Inner side wall of a box girder in a 15 t rail cart. Lengths run from the cart's middle, heights from the rail head.
- Deck underside at 578; bottom flange's top at 90.
- End plates' inner faces at ±1,863.
- At each end a bent wheel seat is welded on: its post's inboard face at ±1,268, its level top at 307, outer bend radius 60.
- Five cable tubes, 25 outside, pass through at height 468, at -430, -360, -295, -252 and -162, and are welded in.
- Each wheel, at ±1,400, pushes up with 64.3 kN, shared by two such walls; a side push on its flange can shift 11 kN more onto this one.
- Indoor works, painted with the frame.
- 120 a year.

The wall has to link deck, bottom flange and both wheel seats, so I cut it in one piece with a recess at each end. Joining separate end pieces would put a weld where the wheel load comes in. Laser-cut S235 needs no tooling.

The narrowest part is the neck above the wheel, 271 mm high. In 12 mm plate it carries 43,000/(271 x 12) = 13 MPa in shear. Bending at the post is at most 43 kN x 132 mm on 147 cm³, or 39 MPa. Thickness is therefore a matter of stiffness and sound welding, not strength. The inner corner of each recess has a 60 mm radius, so it lies against the bent seat without a gap. The five holes are 26 mm wide, so that the tubes slide in before welding. A laser cut in 12 mm plate holds about ±0.2 mm and the tube about ±0.1 mm, so a tube could be 0.2 mm too thick for a hole of 25.1 mm, and it must line up through the girder's other wall as well. At 26 mm at least 0.7 mm of play is left, which the weld round the tube covers. I ask the designer of the other wall for the same 26 mm holes. They lie in the deep middle part, 488 mm high.

CAD program (CadQuery, mm):

```python
"""Cable web, drawn flat: x runs along the cart from its middle, y up from the wheels' flange tips, 25 below the rail head."""

import cadquery as cq

TREAD_D, FLANGE_D = 350, 400
WHEELBASE = 2800
AXLE_X, AXLE_Z = WHEELBASE / 2, FLANGE_D / 2
RAIL_Z = (FLANGE_D - TREAD_D) / 2
DECK_L = 3750
DECK_Z = RAIL_Z + 590
PLATE = 12  # deck, skirts, webs and gussets
UNDER_Z = DECK_Z - PLATE
INNER_X = DECK_L / 2 - PLATE
GIRDER_Z = RAIL_Z + 90
SEAT_T = 20
SEAT_R = 40
PAD_T = 11
PAD_SHIM_T = 1
PACKING = PAD_T + PAD_SHIM_T
CENTRE_H = 100
SEAT_Z, POST_X = AXLE_Z + CENTRE_H + PACKING, AXLE_X - CENTRE_H - PACKING
SOLE_X = POST_X - SEAT_T
STRINGER = (100, 50, 8)
BEAM_TOP_Z = UNDER_Z - STRINGER[0]
CONDUIT_D = 25
TUBE_PLAY = 1  # lets a cable tube slide through both webs before it is welded
TUBE_Z = BEAM_TOP_Z - 10
BOX_X = -330
GLANDS = {"earth": (-162, 20), "travel": (-100, 20), "motor": (-30, 25), "rear alarm": (35, 20), "front alarm": (78, 20), "pendant": (120, 20), "supply": (168, 25)}  # u, thread


def web_plate():
    seat = SEAT_Z + SEAT_T
    half = [(SOLE_X, GIRDER_Z), (SOLE_X, seat), (INNER_X, seat), (INNER_X, UNDER_Z)]
    return (
        cq.Workplane("XY")
        .polyline(half + [(-x, y) for x, y in reversed(half)])
        .close()
        .extrude(PLATE)
        .edges("|Z")
        .filter(lambda e: abs(e.Center().y - seat) < 1 and abs(e.Center().x) < SOLE_X + 1)
        .fillet(SEAT_R + SEAT_T)
    )


TUBE_X = {name: BOX_X + u for name, (u, _) in GLANDS.items() if name not in ("earth", "pendant")}

result = (
    web_plate()
    .faces(">Z")
    .workplane(origin=(0, 0, PLATE))
    .pushPoints([(x, TUBE_Z) for x in TUBE_X.values()])
    .hole(CONDUIT_D + TUBE_PLAY)
)
```
